A toy-sized excavator bucket hangs on two levers. This piece closes the bucket's top and joins it to them.

- Datum: the bucket's pivot, x towards the bucket's back, y up. The part's mid-plane is at y = 6 mm.
- The levers are 3 mm thick, with middle planes 15 mm apart. Their uprights run from x = 22 to 31 mm. A notch in each front edge, 3.2 mm high and 1 mm deep, receives the part, which slides on towards the pivot. Below the notches the levers run on under the part to the back wall, with their upper edges at y = 4.4 mm.
- The bucket's sides start at x = 26.5 mm and have inner faces 34 mm apart. Each has a slot 7.7 x 3.2 mm, centred at x = 42.5.
- The back wall's upper edge lies at x = 53 to 56, y = 4. No bean may slip out there.
- Load: 75 g of contents; in a jam the levers pass up to 2 N m into the bucket, shared with its back.
- 3,000 a year, dry use.

The notches and slots all take 3 mm sheet, so this is 3 mm MDF, laser-cut and glued.

Two open slots, 3.2 mm wide, run in from the pivot end to x = 30 mm. They straddle the lever uprights and enter the 1 mm notches, so the plate is locked up and down before the glue sets. This end is a tongue 24 mm wide, which leaves 2.9 mm of wood outside each lever.

From x = 26.5 mm the plate widens to 34 mm and fills the space between the sides. One 7.5 mm tab on each edge goes through the side's slot. It ends at 55.5 mm, over the back wall's edge.

The contents are a light load. The 2 N m of a jam falls on the glued joints and is to be tested.

The part in CadQuery (millimetres):

```python
"""Bucket top, drawn flat: x from the pivot as in the brief, y across the bucket, z up from the underside (the brief's y = 4.5)."""

import cadquery as cq

T = 3
FIT = 0.2  # slot over tab
SLOT = T + FIT
LEAD_IN = 0.5  # on the corners of every tab
PLAY = 0.25  # between each lever and the plate of the excavator's stick outside it
STICK_IN = 18.5
LEVER_IN = STICK_IN - 2 * (T + PLAY)
BUCKET_IN = 34
LEVER_PIN = (26.5, 33)
LEVER_W = 9
HALVING = 1
BUCKET_MOUTH = 26.5
TOP_TAB_X = 42.5
TOP_TAB = 7.5


def mirrored(*half):
    """Corners below the x axis, from left to right, and their images above it."""
    return [*half, *[(x, -y) for x, y in reversed(half)]]


def tabs(width, span=2 * T):
    """A bar along y whose ends are tabs, with their lead-in."""
    return cq.Workplane("XY").rect(width, span).extrude(T).edges("|Z").chamfer(LEAD_IN)


tongue, half = LEVER_IN / 2 + 2 * T, BUCKET_IN / 2
top = (
    cq.Workplane("XY")
    .polyline(mirrored((19, -tongue), (BUCKET_MOUTH, -tongue), (BUCKET_MOUTH, -half), (55.5, -half)))
    .close()
    .extrude(T)
    .edges("|Z")
    .edges("<X")
    .fillet(1)
    .union(tabs(TOP_TAB, BUCKET_IN + 2 * T).translate((TOP_TAB_X, 0, 0)))
)
slots = (
    cq.Workplane("XY")
    .center(LEVER_PIN[0] + LEVER_W / 2 - HALVING - 12 / 2, 0)
    .rarray(1, LEVER_IN + T, 1, 2)
    .rect(12, SLOT)
    .extrude(T)
)

result = top.cut(slots)
```
